The upper cover of a load port has a large window, and behind its edge one can see into the gap in front of the port plate. Please design the piece that closes this gap all round.

Heights are from the table's surface, widths from the centre line. The window is 410 mm wide and 361 mm high, with 35 mm radii at the top corners. The table fills the bottom out to ±185 mm, so a strip of floor stays open on each side. The cover is 1.2 mm DC01 steel, painted white after all joining is done. The port plate stands 26.8 mm behind the cover's inner face and must not be scraped when the cover comes off.

It carries no load beyond a wiping hand. The yearly need is 300.

One folded strip does the whole job: up one side, across the top, down the other, with a short foot turned inwards at each end. Separate strips would put joints in the visible corners.

It is cut and bent from the cover's own 1.2 mm DC01, so the two weld together and take the same powder coat. The visible faces follow the window's edge, with the metal outside it, and the opening keeps its full 410 mm.

The top bends have the window's 35 mm radius. The lower ones are tight, at 2.5 mm, and bring the feet level with the table's surface. The feet end at ±186 mm, 1 mm from the table. The strip is 26.6 mm deep, which leaves 0.2 mm before the port plate.

The part in CadQuery (millimetres):

```python
"""Window liner.

The table's surface lies at z = 828. y counts from the port plate's rear face, 12 behind its front one; the front is toward -y.
"""

import cadquery as cq

FAB_FLOOR = -55
PLATE_T = 12
SKIN = 1.2
BEND_R = 2.5
COVER_Y, COVER_EDGE_Y = -40, -PLATE_T - 0.2
OPENING_W, OPENING_TOP_Z, OPENING_R = 410, 1189, 35
TABLE_Z, TABLE_W, TABLE_H = FAB_FLOOR + 798, 370, 85


def wall(y):
    """An upright sketch plane in x and z; it extrudes toward the front."""
    return cq.Workplane("XZ", origin=(0, y, 0))


LEDGE_X, TABLE_TOP_Z = TABLE_W / 2 + 1, TABLE_Z + TABLE_H
DEPTH = COVER_EDGE_Y - COVER_Y - SKIN


def opening(margin):
    """The window opening as a solid block, grown by margin all round."""
    return (
        wall(COVER_EDGE_Y)
        .center(0, (OPENING_TOP_Z + TABLE_TOP_Z) / 2)
        .rect(OPENING_W + 2 * margin, OPENING_TOP_Z - TABLE_TOP_Z + 2 * margin)
        .extrude(DEPTH)
        .edges("|Y").edges(">Z").fillet(OPENING_R + margin)
        .edges("|Y").edges("<Z").fillet(BEND_R + margin)
    )


# The gap between the two ledges at the table
gap = wall(COVER_EDGE_Y).center(0, TABLE_TOP_Z).rect(2 * LEDGE_X, 4 * SKIN).extrude(DEPTH)

result = opening(SKIN).cut(opening(0)).cut(gap)
```
